Please design the lid that closes the screw well over the robot's shoulder and also holds the foot of the hollow cable arch. The arch and your lid are joined first, then set on the link together.

Origin on the shoulder axis, x toward the elbow. The well is 42 mm across, in a link top that is flat out to radius 42. Screw heads in the well come within 5 mm of that top. We'll mill the link's seat to your outline; your upper face should end flush.

The arch's foot covers x = −30.5 to −4.5 and is 19 mm wide. It has M3 threads at (−26, ±4), a 2.5 mm dowel at (−19.8, −5), and a 10 × 13 mm cable opening centred at x = −11, 13 mm across the link. A hand may push down with 20 N on the arch's tip at x = 100. Indoor use, visible surface, 300 a year.

The lid is flat with plain holes, so I laser it from 3 mm 6061-T6, countersink it from both sides, ream the dowel hole and anodise it. In that thickness an M3 countersunk head, 1.9 mm high, sinks fully into the underside, and 2 mm stays free above the heads in the well.

A disc of 57 mm diameter leaves a land round the 42 mm well for five M2 screws on radius 24.5. The arch's rear corners lie 31.9 mm from the axis, outside that disc, so a 20 mm wide tail runs back to x = −33 and supports them.

The M2 screws sit at 0°, ±45° and ±125°. The rear pair is 20 mm off the middle line, where a driver passes beside the arch.

A 20 N push at the tip tips the foot about its front edge: 20 × 104.5 / 21.5 = 97 N, shared by the two M3 screws. The cable opening repeats the arch's, so one rubber edging can line both.

The part in CadQuery (millimetres):

```python
"""Shoulder disc."""

import math
import cadquery as cq

CLEAR = {2: 2.4, 2.5: 2.9, 3: 3.4, 4: 4.5, 6: 6.6}
FLAT_HEAD = 2.24  # ISO 10642 head, in diameters


def polar(r, angle, x=0):
    return (x + r * math.cos(math.radians(angle)), r * math.sin(math.radians(angle)))


def both_sides(*spots):
    return [(x, side * y) for x, y in spots for side in (1, -1)]


DISC_R, DISC_T, DISC_TAIL, DISC_TAIL_W = 28.5, 3, -33, 20
DISC_SCREWS = [polar(24.5, angle) for angle in (0, 45, -45, 125, -125)]
ROOT_SCREWS, ROOT_DOWEL, ROOT_SLOT, ROOT_SLOT_X = both_sides((-26, 4)), (-19.8, -5), (10, 13), -11


def disc_outline():
    corner = (DISC_TAIL, DISC_TAIL_W / 2)
    touch = polar(DISC_R, math.degrees(math.atan2(corner[1], corner[0]) - math.acos(DISC_R / math.hypot(*corner))))
    return (
        cq.Workplane("XY")
        .moveTo(*touch)
        .lineTo(*corner)
        .lineTo(corner[0], -corner[1])
        .lineTo(touch[0], -touch[1])
        .threePointArc((DISC_R, 0), touch)
        .close()
    )


def make_shoulder_disc():
    slot = cq.Sketch().rect(*ROOT_SLOT).vertices().fillet(2)
    disc = disc_outline().extrude(DISC_T).edges("|Z").edges("<X").fillet(4)
    disc = (
        disc.faces(">Z").workplane(origin=(0, 0, 0))
        .pushPoints(DISC_SCREWS).cskHole(CLEAR[2], FLAT_HEAD * 2, 90)
    )
    disc = (
        disc.faces("<Z").workplane(origin=(0, 0, 0))
        .pushPoints(ROOT_SCREWS).cskHole(CLEAR[3], FLAT_HEAD * 3, 90)
    )
    disc = (
        disc.faces(">Z").workplane(origin=(0, 0, 0))
        .pushPoints([ROOT_DOWEL]).hole(2.5)
    )
    return (
        disc.faces(">Z").workplane(origin=(ROOT_SLOT_X, 0, 0))
        .placeSketch(slot).cutThruAll()
    )


result = make_shoulder_disc()
```
